- Encloses a gas valve's coil, returns its magnetic flux and holds the valve cartridge down. Heights are from the valve block's top, on the valve axis.
- Inside, from the block up: a steel ring 24.4 mm across to 7.2 mm, the 24 mm coil to 33.1 mm, then a wave washer working at 0.9 mm.
- The cartridge's core has an M10 × 1 male thread from 34 to 53 mm. It is turned to set the valve, then locked by a nut 17 mm across flats and 8 mm high.
- A clamp plate with a 27.2 mm hole, 30.4 mm below its ledge, presses down at 3.0 mm with 4 kN.
- The coil's wire ends stick out 12.7 mm from the axis on one side. A lead cover 10.9 mm wide stands there from 7.2 to 26.6 mm.
- The armature has 80 mm² of iron.
- Gas at 6.9 bar under a 20 mm seal lifts the cartridge.
- Indoors, outside the gas; 1,500 a year.

The housing is both a magnetic path and a pressure anchor, so I turn it in one piece from low-carbon free-cutting steel. Paint keeps it from rusting.

- **Wall:** 27 mm outside and 24.5 mm inside leaves 1.25 mm. Beside the slot that is about 87 mm² of steel, more than the armature's 80 mm², so the wall does not choke the flux.
- **Roof:** 8 mm thick, for eight turns of the M10 × 1 thread. They hold the gas force, 0.69 × π/4 × 20² = 217 N. The bore is 34 mm deep, which leaves the wave washer its 0.9 mm.
- **Collar:** 30 mm across, from 1.4 to 3.0 mm above the foot, it takes the clamp plate. The foot then carries 4,000 / 87 = 46 MPa.
- **Slot:** 11 mm wide and 26.6 mm high, milled through one side. It is open at the foot, because the housing is lowered over wire ends that reach beyond its bore.
- **Top edge:** the 3 mm radius leaves a 21 mm flat for the lock nut.

The model, in CadQuery:

```python
"""Solenoid housing."""

import cadquery as cq

M10_FINE = (10, 1)
HOUSING_D, HOUSING_H, HOUSING_R, SLOT_W, SLOT_H, SLOT_R = 27, 42, 3, 11, 26.6, 1.5
HOUSING_BORE = 24.5
ROOF = 8
COLLAR_D = 30
COLLAR_Z = 1.4
COLLAR_T = 1.6

collar = cq.Workplane("XY", origin=(0, 0, COLLAR_Z)).circle(COLLAR_D / 2).extrude(COLLAR_T)
bore = cq.Workplane("XY").circle(HOUSING_BORE / 2).extrude(HOUSING_H - ROOF)
thread_hole = cq.Workplane("XY").circle(M10_FINE[0] / 2).extrude(HOUSING_H)
slot = (
    cq.Workplane("XZ")
    .placeSketch(cq.Sketch().rect(SLOT_W, 2 * SLOT_H).vertices().fillet(SLOT_R))
    .extrude(COLLAR_D)
)

housing = (
    cq.Workplane("XY")
    .circle(HOUSING_D / 2)
    .extrude(HOUSING_H)
    .faces(">Z")
    .edges()
    .fillet(HOUSING_R)
    .union(collar)
    .cut(bore)
    .cut(thread_hole)
    .cut(slot)
)

result = housing
```
